Turned by a key, this plug drives a deadbolt's cam, and without the key five pins lock it; 60,000 a year. Heights are from its axis, depths from its front face. It turns in a 12.7 mm bore with a recess 14.2 mm across and 1.5 deep; the bore's rear end is 25.2 mm back. End float must be about 0.1 mm. The key is 2.2 mm thick and fills heights −6.2 to 1.6. It has 90° vee grooves: on the left at 1.6 and −2.1, 0.65 and 0.95 mm deep; on the right at 0.5 and −4.8, 0.95 and 0.85 deep. Pins 2.9 mm thick come from above, 5 to 19.8 mm back at 3.7 mm spacing, and need a rest at height −2 when the key is out. The cam has a tongue 3.1 mm wide and 1.1 high, and two M2 screws 3.8 mm to each side of the axis.

It is small, precise and rubs on zinc without oil, so I turn it from C360 brass, then mill, drill, tap and broach it.

The body is 12.64 mm across, which leaves 0.06 mm in the bore. A head of 13.8 × 1.5 mm stops it going through. At 25.3 mm long it puts the cam 0.1 mm behind the bore's end. Shoulder and rear end are cut in one pass to hold that.

The keyway is 2.4 mm wide. Four vee wards enter the key's grooves, and a straight slit 0.6 mm wide stays open between them for the saw. The ward at −2.1 also catches the pins' points when the key is out. A conical dish in the face leads the key in.

A slot across the rear end takes the cam's tongue, so the screws only hold the cam on. Their threads run beside the last pin chamber, with 1.3 mm of brass between.

The model, in FreeCAD:

```python
"""Inner plug."""

from math import radians, tan
import FreeCAD as App
import Part
from FreeCAD import Vector

EDGE = 0.3
CONE = tan(radians(31))  # slope of a 118 degree point
DEPTH = 25
TAIL_LEVEL = 11.8
TAIL_T = 2.5
TUMBLER_GAP = 2 * TAIL_T + 0.8
CAM_T = 2
TONGUE = (3.1, 7, 1.1)
TONGUE_PLAY = 0.075
CAM_SCREWS = [(x, 0) for x in (-3.8, 3.8)]
PLUG_THREAD = (2, 1.6, 5, 6.2)
CAM_SEAT = TUMBLER_GAP / 2 + CAM_T
HOUSING_T = 17
PLUG_HEAD_D, DISH_D, DISH_Y = 13.8, 6, -3.4
BORE = 12.7
PLUG_D = 12.64
PLUG_HEAD_T = 1.5
SLOT_W, SLOT_DEPTH = TONGUE[0] + TONGUE_PLAY, TONGUE[2] + 0.1
KEYWAY_W, KEYWAY_TOP, KEYWAY_FOOT = 2.4, 2, -7
SLIT = 0.6  # the wards leave a straight way for the saw
WARDS = [(-1, 1.9, -SLIT / 2), (1, 0.5, SLIT / 2), (-1, -2.1, -SLIT / 2), (1, -4.8, 0.4)]  # side, height and reach of each vee
INNER_FACE = DEPTH + HOUSING_T
INNER_L = INNER_FACE - TAIL_LEVEL - CAM_SEAT
CHAMBERS = [5 + 3.7 * i for i in range(5)]
CHAMBER_D = 3
CHAMBER_FLOOR = -2.05
KEY_T = 2.2


def turned(profile):
    """A round piece from its half section: (radius, height) from the axis back to the axis."""
    points = [Vector(r, 0, z) for r, z in profile]
    face = Part.Face(Part.makePolygon(points + points[:1]))
    return face.revolve(Vector(0, 0, 0), Vector(0, 0, 1), 360)


def blind_thread(d, core, tapped, drilled):
    """The room of a tapped blind hole, from z = 0 upward."""
    return turned([(0, 0), (d / 2, 0), (d / 2, tapped), (core / 2, tapped), (core / 2, drilled), (0, drilled + core / 2 * CONE)])


def keyway(length):
    """The room of the key, from z = 0 downward."""
    room = Part.makeBox(KEYWAY_W, KEYWAY_TOP - KEYWAY_FOOT, length, Vector(-KEYWAY_W / 2, KEYWAY_FOOT, -length))
    for side, y, reach in WARDS:
        back = reach + side * KEY_T
        vee = [Vector(reach, y, 0), Vector(back, y - KEY_T, 0), Vector(back, y + KEY_T, 0), Vector(reach, y, 0)]
        ward = Part.Face(Part.makePolygon(vee)).extrude(Vector(0, 0, -length))
        room = room.cut(ward)
    return room


length = INNER_L

head, body, chamber = PLUG_HEAD_D / 2, PLUG_D / 2, CHAMBER_D / 2
plug = turned([(0, 0), (head - EDGE, 0), (head, -EDGE), (head, -PLUG_HEAD_T), (body, -PLUG_HEAD_T),
               (body, EDGE - length), (body - EDGE, -length), (0, -length)])

# slot and two tapped holes for the cam
plug = plug.cut(Part.makeBox(SLOT_W, BORE, SLOT_DEPTH, Vector(-SLOT_W / 2, -BORE / 2, -length)))
for x, y in CAM_SCREWS:
    plug = plug.cut(blind_thread(*PLUG_THREAD).translated(Vector(x, y, -length)))

# leads the key in
plug = plug.cut(turned([(0, 0), (DISH_D / 2, 0), (0, -DISH_D / 2 * CONE)]).translated(Vector(0, DISH_Y, 0)))

pin_room = turned([(0, 0), (chamber, chamber * CONE), (chamber, BORE), (0, BORE)])
pin_room = pin_room.rotated(Vector(0, 0, 0), Vector(1, 0, 0), -90)
for z in CHAMBERS:
    plug = plug.cut(pin_room.translated(Vector(0, CHAMBER_FLOOR, -z)))

plug = plug.cut(keyway(length))

result = plug.removeSplitter()
Part.show(result)
```
